- Job: it closes the free end of a pivot pin, so that an oil cylinder cannot slide off sideways.
- Datum: the pin's end face.
- The pin is 50 mm across, with two M6 threads 20 mm apart in its end.
- A loose spacer round the pin, 58 mm outside, ends 0.3 mm behind the datum and must stay free.
- The cylinder's eye lies about 2 mm further in. It has a 78 mm hole and swings through 30°.
- Side force: up to 1.1 kN, if the cylinder pulls 1° askew.
- Hosed down.
- 400 a year.

A plain disc is enough: 6 mm S235, cut by laser, tumbled and zinc plated. Two 6.6 mm holes take the M6 screws.

It bears on the pin's end, so tightening the screws cannot pinch the spacer, and the 0.3 mm of play remains. The disc has to cover the 58 mm spacer, but I make it 80 mm. That overlaps the rim of the hole in the eye by 1 mm all round, so if the eye ever slips off its bearing, it meets the disc instead of leaving the pin. In normal work the 2 mm gap lets it swing freely.

Half the side force on the spacer's edge bends the disc across one screw: 550 N × 19 mm / 425 mm³ is 25 MPa.

The model, in FreeCAD:

```python
"""Retaining plate."""

import math
import FreeCAD as App
import Part
from FreeCAD import Vector

CLEAR = {3: 3.4, 4: 4.5, 5: 5.5, 6: 6.6, 8: 9, 10: 11, 12: 13.5, 16: 17.5, 24: 26}
REAR_BEARING = (50, 90, 28)
REAR_PIN_SIZE = REAR_BEARING[0]
PIN_RIM = 15
PIN_HEAD_THICK = 6


def polar(radius, angle, about=(0, 0)):
    return about[0] + radius * math.cos(math.radians(angle)), about[1] + radius * math.sin(math.radians(angle))


def ring(count, radius, start=0.0):
    return [polar(radius, start + 360 * k / count) for k in range(count)]


PIN_END_HOLES = ring(2, 10)

plate = Part.makeCylinder(REAR_PIN_SIZE / 2 + PIN_RIM, PIN_HEAD_THICK)
for u, v in PIN_END_HOLES:
    plate = plate.cut(Part.makeCylinder(CLEAR[6] / 2, PIN_HEAD_THICK, Vector(u, v, 0)))

result = plate
Part.show(result)
```
